A toy robot's head carries two coil-spring antennae, and this piece holds them out to either side of the neck.

- Datum: the neck axis. An M3.5 screw passes there, with a nut (6 mm across flats) above and a 9 mm washer below.
- The antennae stand 30 mm to each side. At each, a 7 mm long M3.5 screw comes up from below and is driven into the spring, which must bear on the top face.
- The spring has 0.5 mm wire and measures 4.1 mm outside once the screw is in it. The screw's thread pitch is 0.6 mm.
- Between these points, offer the construction range's 4.3 mm holes at 10 mm pitch.
- Indoor use by children: no sharp corners.
- 50,000 a year.

The trap is at the ends. The spring measures 4.1 mm over its coils, so it would slip through the range's usual 4.3 mm hole. The two end holes are therefore 3.7 mm: the screw still passes, and the last coil lands on steel as a nut would. The five holes between them stay at 4.3 mm.

The strip is flat DC01, pierced and blanked from coil, which suits 50,000 a year and needs no bend. At 0.8 mm thick it leaves 6.2 mm of the 7 mm screw inside the spring, about ten turns of thread.

A width of 9.5 mm leaves 2.6 mm of metal beside each 4.3 mm hole. The ends are full half-rounds about the outer holes, so there are no corners to catch a finger. Piercing and blanking still leave a burr round the holes and the outline that can cut one, so the strips must be tumbled smooth before they go into a kit. Overall length is 69.5 mm.

CAD program (FreeCAD, mm):

```python
"""Antenna strip."""

import FreeCAD as App
import Part
from FreeCAD import Vector

PITCH = 10
HOLE = 4.3
SHEET = 0.8
STRIP_W = 9.5
POST_HOLE = 3.7  # the strip's end holes leave the wire no gap beside the screw, so the spring bears on the strip like a nut
holes = 7
end_hole = POST_HOLE

x = (holes - 1) * PITCH / 2
r = STRIP_W / 2

outline = Part.Wire([
    Part.LineSegment(Vector(-x, -r, 0), Vector(x, -r, 0)).toShape(),
    Part.Arc(Vector(x, -r, 0), Vector(x + r, 0, 0), Vector(x, r, 0)).toShape(),
    Part.LineSegment(Vector(x, r, 0), Vector(-x, r, 0)).toShape(),
    Part.Arc(Vector(-x, r, 0), Vector(-x - r, 0, 0), Vector(-x, -r, 0)).toShape(),
])
strip = Part.Face(outline).extrude(Vector(0, 0, SHEET))

for i in range(holes):
    d = end_hole if i in (0, holes - 1) else HOLE
    strip = strip.cut(Part.makeCylinder(d / 2, SHEET + 2, Vector(i * PITCH - x, 0, -1)))

result = strip
Part.show(result)
```
